The first link of a robot's arm houses two geared drives, one for each end's pivot. Two a year.

Positions in mm from each pivot, along the link:

- Pivots: 420 apart, 12 diameter pins across the link.
- Drives: 95 wide, 45.8 high (milled to suit the tube as measured), slid in from the ends as far as 112. M3 threads at 71, 44.75 off centre, face up and down.
- A 62 diameter gear and a fork turn about each pivot, between the link's sides. The next link folds downward.
- Shaft bushes, 18 and 14 across, at 39.75 and 69.1 stay open to the sides. An angle sensor covers the first on the side away from that drive's motor: M3 at ±14 in height, its lead entering at 122.
- Motor plugs, at 259 to 267 and 19 off centre, the two on opposite sides, must be reached from above.
- Two horn feet above: M3, 134 from the elbow, 44.75 off centre.
- Bending: 115 N m.

The drives set the inside, so the link is a stock 100 × 50 mm box section with 2 mm walls, 96 × 46 mm inside. It is sawn to length and milled on its four sides; 6061-T6 is the usual alloy for such tube.

At each end the side walls run on as noses of 14 mm radius round the pivot pin. The upper and lower walls stop 36 mm from the pivot, clear of the gear's 31 mm radius. At the elbow the lower wall stops at 45 mm, for the folding link.

Two windows, 45 × 32 mm, open the upper wall over the motors' plugs. They lie 100 mm apart along the link, so no section loses both. One window leaves a section modulus of about 7,900 mm³, and 115 N m gives 15 MPa. Corner radii are 8 mm. The side holes match the bushes, and M3 threads for the angle sensors are cut in the wall.

CAD program (FreeCAD, mm):

```python
"""Inner link. The origin is the shoulder's pivot, at mid-width; x runs to the elbow's pivot at 420, and z points up."""

import math
import FreeCAD as App
import Part
from FreeCAD import Vector

slot_play = 0.2
clearance = {2: 2.4, 3: 3.4, 4: 4.5, 5: 5.5, 6: 6.6}
pivot_bearing = (12, 22, 7, 18)
link_l, link_w, link_h, link_wall = 420, 100, 50, 2
inside_w, inside_h = link_w - 2 * link_wall, link_h - 2 * link_wall
nose_r, nose_l, mouth, elbow_mouth = 14, 22, 36, 45
plug_window = (115, 160, 8, 40)  # in the inner link, over the plug of each motor
link_screw_x = 71
stay_screw_x = 134
joint_module, joint_teeth, output_teeth = 1.5, 40, 13
counter_module, counter_teeth, input_teeth = 1.25, 34, 13
output_x = joint_module * (joint_teeth + output_teeth) / 2
input_x = output_x + counter_module * (counter_teeth + input_teeth) / 2
cartridge_w = inside_w - 1
side_t = 5.5
side_y = cartridge_w / 2 - side_t
large_bush = (14, 18, 21)
small_bush = (10, 14, 16)
pivot_d = pivot_bearing[0]
puck_screws = 14
grommet_at, grommet_hole = (122, 0), 8  # the sensor's lead enters the link behind the gears
X = Vector(1, 0, 0)
Y = Vector(0, 1, 0)
Z = Vector(0, 0, 1)
BOTH = (-1, 1)


def corner(before, at, after, radius):
    """Start, middle and end of the arc that rounds a corner."""
    back, on = (before - at).normalize(), (after - at).normalize()
    half = back.getAngle(on) / 2
    reach = radius / math.tan(half)
    return at + back * reach, at + (back + on).normalize() * (radius / math.sin(half) - radius), at + on * reach


def outline(corners):
    """A face through (x, y) or (x, y, corner radius)."""
    points = [Vector(p[0], p[1], 0) for p in corners]
    turns = [
        corner(points[k - 1], at, points[(k + 1) % len(points)], p[2]) if len(p) > 2 else (at, None, at)
        for k, (p, at) in enumerate(zip(corners, points))
    ]
    edges = []
    for (start, middle, end), following in zip(turns, turns[1:] + turns[:1]):
        if middle is not None:
            edges.append(Part.Arc(start, middle, end).toShape())
        if (following[0] - end).Length > 1e-6:
            edges.append(Part.LineSegment(end, following[0]).toShape())
    return Part.Face(Part.Wire(edges))


def window(x0, x1, y0, y1, radius):
    return outline([(x0, y0, radius), (x1, y0, radius), (x1, y1, radius), (x0, y1, radius)])


def hole(x, y, z, along, d):
    """A hole through one wall, from its outside."""
    return Part.makeCylinder(d / 2, link_wall, Vector(x, y, z), along)


side_bores = [(0, pivot_d + slot_play), (output_x, large_bush[1]), (input_x, small_bush[1])]
plate_middle = side_y + side_t / 2
wall_z = inside_h / 2


def nose(lower_mouth):
    """The side wall's end round a pivot, from the upper wall to the lower."""
    return [
        (mouth, link_h / 2), (mouth, wall_z), (mouth - 3, wall_z), (nose_l, nose_r, 10), (-nose_r, nose_r, nose_r),
        (-nose_r, -nose_r, nose_r), (nose_l, -nose_r, 10), (lower_mouth - 3, -wall_z), (lower_mouth, -wall_z), (lower_mouth, -link_h / 2),
    ]


def far_end(corners):
    return [(link_l - x, *rest) for x, *rest in reversed(corners)]


inner_link_side = nose(mouth) + far_end(nose(elbow_mouth))


def link_holes():
    """The holes for the cartridges of the shoulder and the elbow, each in the wall that it enters."""
    drilled = []
    # pivot, direction into the link, side of the output
    for pivot_x, inward, output_side in ((0, 1, 1), (link_l, -1, -1)):
        for side in BOTH:
            for x, d in side_bores:
                drilled.append(hole(pivot_x + inward * x, side * link_w / 2, 0, Y * -side, d))
            for y in BOTH:
                drilled.append(hole(pivot_x + inward * link_screw_x, y * plate_middle, side * link_h / 2, Z * -side, clearance[3]))
        wall_y, along = output_side * link_w / 2, Y * -output_side
        for side in BOTH:
            drilled.append(hole(pivot_x + inward * output_x, wall_y, side * puck_screws, along, 3))  # M3 thread
        drilled.append(hole(pivot_x + inward * grommet_at[0], wall_y, grommet_at[1], along, grommet_hole))
    return drilled


inner_link_holes = link_holes() + [
    hole(link_l - stay_screw_x, y * plate_middle, link_h / 2, Z * -1, clearance[3]) for y in BOTH
]
inner_link_windows = [(*plug_window, 8), (link_l - plug_window[1], link_l - plug_window[0], -plug_window[3], -plug_window[2], 8)]

side_view = outline(inner_link_side).rotated(Vector(0, 0, 0), X, 90)
part = side_view.translated(Y * (link_w / 2)).extrude(Y * -link_w)
part = part.cut(Part.makeBox(3 * link_l, inside_w, inside_h, Vector(-1.5 * link_l, -inside_w / 2, -inside_h / 2)))
for sides in inner_link_windows:
    part = part.cut(window(*sides).translated(Z * wall_z).extrude(Z * link_wall))
part = part.cut(inner_link_holes)

result = part.removeSplitter()
Part.show(result)
```
